The left side of a quadcopter's body needs a cover that comes off by hand without tools, 2,000 a year, for dry weather. With x aft from the board stack, y to the right and z up from the ground, it holds on 5 mm posts at (-46.7, -10.3), (40, -10.3) and (121.3, -12.5), between a bottom plate topped at z = 8 and a top plate 15 to 17 mm in half-width with its underside at 37; a middle plate topped at z = 17 ends at x = 45 and reaches y = -17.5 ahead of x = -50 and -19.3 near x = 0; behind x = 112 a tail mount reaches y = -16.6, and -18.2 low down, up to z = 13.8 at x = 112.5, 16.1 at 121.3 and 23.3 at 131.5, with a window to the last post from z = 22 to 26.9; the boards reach y = -19 near z = 22 and -18.2 near z = 29, and a camera cheek's outer face lies at y = -15 ahead of x = -59. Motor leads and clips pass beneath up to z = 21 at x -41 to -23 and 23 to 50, 25 mm straps pass round the top plate near x = 0 and x = 82, a USB plug of 12.35 × 6.5 mm enters at x = 0, z = 31.7, and a 9 W transmitter at x 60 to 111 needs air and access to its button at (92, 24.7).

Catches, a bulge and many openings in one thin shell call for injection moulding, in PC-ABS with a 1.3 mm wall, measured across the craft; square to the bulge's steep flanks it is only about 1 mm. Five catches grip the posts, high and low on the first two and one on the last. Each has a 4.9 mm bore behind a 4.3 mm throat, so a finger opens 0.35 mm. At 1 mm thick and 5.4 mm long it strains about 1.5 × 1 × 0.35/5.4² = 1.8 %.

The wall bulges round the boards and stays 1.4 mm clear of the upper one. The lower edge rises to z = 21.6 over the leads. The top edge drops to 34 for the rear strap, and the front strap passes between bulge and top plate.

The USB port is 13 × 7.1 mm. That leaves the plug 0.3 mm above and below and 0.325 mm at each end. The panel itself can sit 0.2 mm low between the plates, and the plug then still clears the rim by 0.1 mm. A port of 12.5 × 6.6 mm would leave only 0.05 mm above and below and 0.075 mm at each end, so a full-size plug could catch on the rim. Above the port a bar 1.25 mm high remains. Slits 1.4 mm wide let air through, and one reaches the button. The folds are 0.5 mm thicker inside, where the skirt hangs free. Over the cheek the wall thins by 0.3 mm.

The part in build123d (millimetres):

```python
"""Left panel."""

from math import radians, sin, sqrt, tan
from build123d import *

BOTTOM_T = 3
ARM_T = 6
MIDDLE_T = 3
GAP = 20
BOTTOM_Z = 5
ARM_Z = BOTTOM_Z + BOTTOM_T
MIDDLE_Z = ARM_Z + ARM_T
DECK_Z = MIDDLE_Z + MIDDLE_T
TOP_Z = DECK_Z + GAP
MOULD_DRAFT = tan(radians(1))
FRONT_POST = (-46.7, 10.3)
MID_POST = (40, 10.3)
TAIL_POST = (121.3, 12.5)
PANEL_WALL, PANEL_PLAY = 1.3, 0.2
PANEL_FOOT = ARM_Z + PANEL_PLAY
PANEL_FRONT, PANEL_BACK = [(-95, 16.5), (-52, 16.5), (-44, 16)], [(41, 16), (56, 18.8), (112, 18.8), (126, 18.2), (165, 18.2)]
PANEL_LOW, PANEL_HIGH = ([*PANEL_FRONT, *[(-x, y) for x, y in bulge], *bulge[::-1], *PANEL_BACK]
                         for bulge in ([(36, 16.4), (21.5, 27), (8, 22)], [(36, 16), (15.5, 23.7), (7, 20.8)]))
PANEL_LEAN = (21, 31)
LEAD_GAP_Z, STRAP_GAP_Z = 21.6, 36.5  # the motor leads pass under the panel, and a strap over it
PANEL_SIDE = [(-63, DECK_Z + PANEL_PLAY), (-42.8, DECK_Z + PANEL_PLAY), (-41.5, LEAD_GAP_Z), (-22, LEAD_GAP_Z, 6), (-12, 12.5), (-8, 12.5), (-5, PANEL_FOOT),
              (5, PANEL_FOOT), (8, 12.5), (12, 12.5), (22, LEAD_GAP_Z, 6), (50.5, LEAD_GAP_Z), (55, 17.3), (56, PANEL_FOOT),
              (71.5, PANEL_FOOT), (71.5, 12.5), (93.5, 12.5), (93.5, PANEL_FOOT), (111, PANEL_FOOT), (111, 14), (121, 16.5), (131, 23.5), (140, 33), (139, 43.5), (134, 43.5),
              (128.5, TOP_Z), (104, TOP_Z), (101, 34), (64, 34), (61, TOP_Z), (21, TOP_Z), (17, STRAP_GAP_Z), (-17, STRAP_GAP_Z), (-21, TOP_Z),
              (-63, TOP_Z), (-63, 33), (-68, 30.5), (-68, 25.5), (-63, 21)]
PANEL_SLASHES = [[(33, 34.5), (30.8, 31.7)], [(29, 34.5), (24, 28.8)]]  # vents each side of the stack
PANEL_ZIGZAGS = [(57.5, 23.5), (114.5, 21)]  # vents ahead of the transmitter and over the tail
ZIGZAG = [(-4, -2.5), (-1.5, 0), (1.5, 0), (4, 2.5)]
VENT_W = 1.4
PANEL_PORT = [(91.3, 25.6), (92.7, 23.8)]  # reaches the transmitter's button
PANEL_DOTS, DOT_D, DOT_PITCH, DOTS_AT = 10, 1.1, 2.1, (82.5, 14.2)  # a row of small vents beside the transmitter's foot
PANEL_BOSS = [(-7, 11.5), (-4.5, 9), (4.5, 9), (7, 11.5), (7, 18), (4, 22), (-4, 22), (-7, 18)]
PANEL_RIBS = [[(68.5, 9), (71, 9), (71, 30), (68.5, 28)], [(94.5, 9), (97.5, 9), (97.5, 28), (94.5, 30)],
              *[[(76, z), (86, z), (86, z + 1.2), (76, z + 1.2)] for z in (19, 23.5, 28)]]
PANEL_STEP = [(-70, 12), (-57.5, 12), (-57.5, 24), (-51.5, 28), (-51.5, 42), (-70, 42)]  # the thinner tongue over the cheek
PANEL_RELIEF, PANEL_STEP_DEPTH = 0.6, 0.3
PANEL_DOUBLER, DOUBLER_T = [(10, 10), (28, 10), (28, 27), (15, 27), (10, 22)], 0.5  # thickens the bulge's folds inside, where its skirt hangs free
USB_Z, USB_PORT = 31.7, (13, 7.1, 2.5)  # passes the 12.35 x 6.5 body of a standard USB-C plug, even when the panel sits 0.2 mm low
CATCH_H, CATCH_BORE, CATCH_THROAT, CATCH_ROOT, FINGER_T, FINGER_TIP = 4.5, 4.9, 4.3, 4.2, 1, (2.95, 2.9)  # the fingers stay sprung on the standoff
TAIL_CATCH_Z = 22.2
CATCHES = {FRONT_POST: (DECK_Z + 2 * PANEL_PLAY, TOP_Z - CATCH_H), MID_POST: (LEAD_GAP_Z + PANEL_PLAY, TOP_Z - CATCH_H), TAIL_POST: (TAIL_CATCH_Z,)}  # their lower faces
BARB_Y = sqrt(CATCH_BORE ** 2 - CATCH_THROAT ** 2) / 2


def outline(corners):
    """The face inside corners (x, y) or (x, y, radius)."""
    arcs = []
    for a, b, c in zip(corners[-1:] + corners[:-1], corners, corners[1:] + corners[:1]):
        at, radius = Vector(b[:2]), b[2] if len(b) > 2 else 0
        back, on = (Vector(a[:2]) - at).normalized(), (Vector(c[:2]) - at).normalized()
        half = radians(back.get_angle(on)) / 2
        arcs.append((at + back * radius / tan(half), at + (back + on).normalized() * radius * (1 / sin(half) - 1), at + on * radius / tan(half)) if radius else (at,))
    edges = []
    for arc, following in zip(arcs, arcs[1:] + arcs[:1]):
        edges += [Edge.make_three_point_arc(*arc)] if len(arc) > 1 else []
        edges.append(Edge.make_line(arc[-1], following[0]))
    face = Face(Wire(edges))
    return face if face.normal_at().Z > 0 else -face


def at_height(corners, z):
    return outline(corners).moved(Location((0, 0, z)))


def upright(corners, y=0):
    """Corners (x, z) as a face that stands at y and looks toward -y."""
    return outline(corners).moved(Plane.XZ.offset(-y).location)


def panel_room(inset):
    """All that lies inboard of the right panel's outer face, less inset."""
    levels = zip((PANEL_LOW, PANEL_LOW, PANEL_HIGH, PANEL_HIGH), (-15, *PANEL_LEAN, 70))
    return Solid.make_loft([Wire.make_polygon([(plan[0][0], 0, z), *[(x, y - inset, z) for x, y in plan], (plan[-1][0], 0, z)]) for plan, z in levels], ruled=True)


def panel_vents(usb):
    """The openings through a panel, as seen from the side."""
    strokes = [[(way * x, z) for x, z in slash] for slash in PANEL_SLASHES for way in (-1, 1)]
    strokes += [[(x + dx, z + dz) for dx, dz in ZIGZAG] for x, z in PANEL_ZIGZAGS] + [PANEL_PORT]
    with BuildSketch(Plane.XZ) as vents:
        for a, b in (ends for stroke in strokes for ends in zip(stroke, stroke[1:])):
            SlotCenterPoint(((a[0] + b[0]) / 2, (a[1] + b[1]) / 2), b, VENT_W)
        with Locations(DOTS_AT), GridLocations(DOT_PITCH, 0, PANEL_DOTS, 1):
            Circle(DOT_D / 2)
        if usb:
            with Locations((0, USB_Z)):
                RectangleRounded(*USB_PORT)
    return vents.sketch


def panel_catch(post, z):
    """Two barbed fingers that spring over a standoff, and a rib between them that stops on it; drafted toward the craft's middle."""
    x, y = post
    inner, reach, tip = CATCH_BORE / 2, 8, FINGER_TIP[1]
    lean, top = MOULD_DRAFT * (reach + tip), z + CATCH_H
    half = [(FINGER_T / 2, 0), (FINGER_T / 2, CATCH_ROOT), (inner, CATCH_ROOT), (inner, 0), (CATCH_THROAT / 2, 0), (CATCH_THROAT / 2, -BARB_Y), (FINGER_TIP[0], -tip),
            (inner + FINGER_T, -tip), (inner + FINGER_T + lean, reach)]
    side = [(y - tip, z + lean), (y + reach, z), (y + reach, top), (y + CATCH_ROOT, top), (y - tip, top - lean)]
    with BuildPart() as catch:
        extrude(at_height([(x + way * across, y + along) for way in (1, -1) for across, along in half[::way]], z), CATCH_H)
        extrude(outline(side).moved(Plane.YZ.offset(x).location), reach, both=True, mode=Mode.INTERSECT)
        with Locations((x, y, top)):
            Hole(inner, 2 * CATCH_H)
    return catch.part & panel_room(PANEL_WALL / 2)


def side_panel(usb):
    vents, catches = panel_vents(usb), [panel_catch(post, z) for post, levels in CATCHES.items() for z in levels]
    with BuildPart() as relief:
        extrude([upright(shape) for shape in (PANEL_BOSS, *PANEL_RIBS)], -30)
        add(panel_room(-PANEL_RELIEF), mode=Mode.INTERSECT)
    with BuildPart() as step:
        extrude(upright(PANEL_STEP), -30)
        add(panel_room(PANEL_STEP_DEPTH), mode=Mode.SUBTRACT)
    with BuildPart() as doublers:
        extrude([upright(PANEL_DOUBLER), upright([(-x, z) for x, z in PANEL_DOUBLER])], -30)
        add(panel_room(PANEL_WALL + DOUBLER_T), mode=Mode.SUBTRACT)
    with BuildPart() as panel:
        add(panel_room(0))
        add(relief.part)
        add(step.part, mode=Mode.SUBTRACT)
        add(panel_room(PANEL_WALL) - doublers.part, mode=Mode.SUBTRACT)
        extrude(upright(PANEL_SIDE), -30, mode=Mode.INTERSECT)
        extrude(vents, -30, mode=Mode.SUBTRACT)
        add(catches)
    return panel.part


right = side_panel(usb=True)
with BuildPart() as panel:
    mirror(right, about=Plane.XZ)

result = panel.part
```
